- Closes the greased input side of a wrist reducer and supports its belt-driven shaft at up to 5,850 rpm.
- Datum: the reducer's flange face, z = 0, positive outward.
- Flange Ø65, with eight M3 screws on a 58 circle at 45° steps from 0°. Two more M3 screws, for an outer cover, pass at ±22.5° on the same circle.
- Centring recess: Ø46 H7, 3.1 deep. An O-ring, Ø49 inside and 1 thick, lies in the flange face.
- On the shaft: a 12 × 21 × 5 bearing, free to float lengthwise, and outside it a 15 × 21 × 3 lip seal.
- The turning wave generator begins at z = −3.5, with a Ø27.6 pocket in it down to −8.1. The pulley begins at z = 2.5.
- Belt pull on the shaft: allow 150 N.
- One per robot, 400 robots a year.

There is only 2.5 mm between the reducer and the pulley, but bearing and seal together need more depth. The cap therefore has a thin 2 mm flange and sinks its hub into the wave generator's pocket. The hub is 26 mm across and ends at z = −7.5, which leaves 0.8 mm round it and 0.6 mm beyond it.

One plain 21 mm bore, 9.5 mm long, takes both bearing and seal, and the bearing can float in it. The belt pulls 11 mm outside this bearing, and the shaft's other bearing is 17 mm further in, so this one takes 150 × 28 / 17 = 247 N. Over 21 × 5 mm that is 2.4 MPa, so aluminium is ample.

A 3 mm spigot, 0.02 mm under the recess, centres the cap. Spigot, flange face and bore are turned in one chucking, so that the shaft runs true to the reducer. The flat face closes the O-ring's groove. Ten 3.4 mm holes are drilled in a jig: eight for the reducer's own screws and two for the cover's.

The part in FreeCAD (millimetres):

```python
"""J5 cap."""

import FreeCAD as App
import Part
from FreeCAD import Vector

SLIP = 0.02  # off the diameter of a spigot that slides into an H7 bore
CLEAR = {3: 3.4, 4: 4.5, 5: 5.5, 6: 6.6, 10: 11}

# J5_UNIT: strain wave unit with a crossed roller bearing at its output
J5_UNIT_OD = 65
J5_UNIT_FLANGE = 6.5
J5_UNIT_PCD = 58
J5_UNIT_SCREW = 3
J5_UNIT_SCREWS = 8
J5_UNIT_IN_Z = -8.5  # the cap's outer face, 0.5 short of the pulley
J5_UNIT_RECESS = 46  # centres the cap on its input side

PULLEY_EDGE = 0.3
INPUT_BEARING_OD = 21
INPUT_BEARING_WIDE = 5
INPUT_SEAL_ROOM = 4.5
CAP_HUB = 26
TIP_SCREW_ANGLES = (-22.5, 22.5)  # between the J5 reducer's screws


def half_section(*profile):
    """A face through points (r, z), to revolve about Z."""
    points = [Vector(r, 0, z) for r, z in profile]
    return Part.Face(Part.makePolygon(points + points[:1]))


def input_cap():
    """Closes a reducer's input side on an O-ring, under its flange screws; its hub carries the pulley's seal and bearing. Its flange seats on z = 0."""
    r, hub, od = INPUT_BEARING_OD / 2, CAP_HUB / 2, J5_UNIT_OD / 2
    spigot, thick = (J5_UNIT_RECESS - SLIP) / 2, -J5_UNIT_IN_Z - J5_UNIT_FLANGE
    step, end = thick - INPUT_BEARING_WIDE, thick - INPUT_SEAL_ROOM - INPUT_BEARING_WIDE

    # a chamfer on each square outside corner
    by = PULLEY_EDGE
    section = half_section(
        (r, end + by), (r + by, end),
        (hub - by, end), (hub, end + by),
        (hub, step),
        (spigot - by, step), (spigot, step + by),
        (spigot, 0),
        (od - by, 0), (od, by),
        (od, thick - by), (od - by, thick),
        (r + by, thick), (r, thick - by))
    cap = section.revolve(Vector(0, 0, 0), Vector(0, 0, 1), 360)

    angles = [360 * k / J5_UNIT_SCREWS for k in range(J5_UNIT_SCREWS)] + list(TIP_SCREW_ANGLES)
    hole = Part.makeCylinder(CLEAR[J5_UNIT_SCREW] / 2, thick + 2, Vector(J5_UNIT_PCD / 2, 0, -1))
    screws = [hole.rotated(Vector(0, 0, 0), Vector(0, 0, 1), angle) for angle in angles]
    return cap.cut(screws)


result = input_cap()
Part.show(result)
```
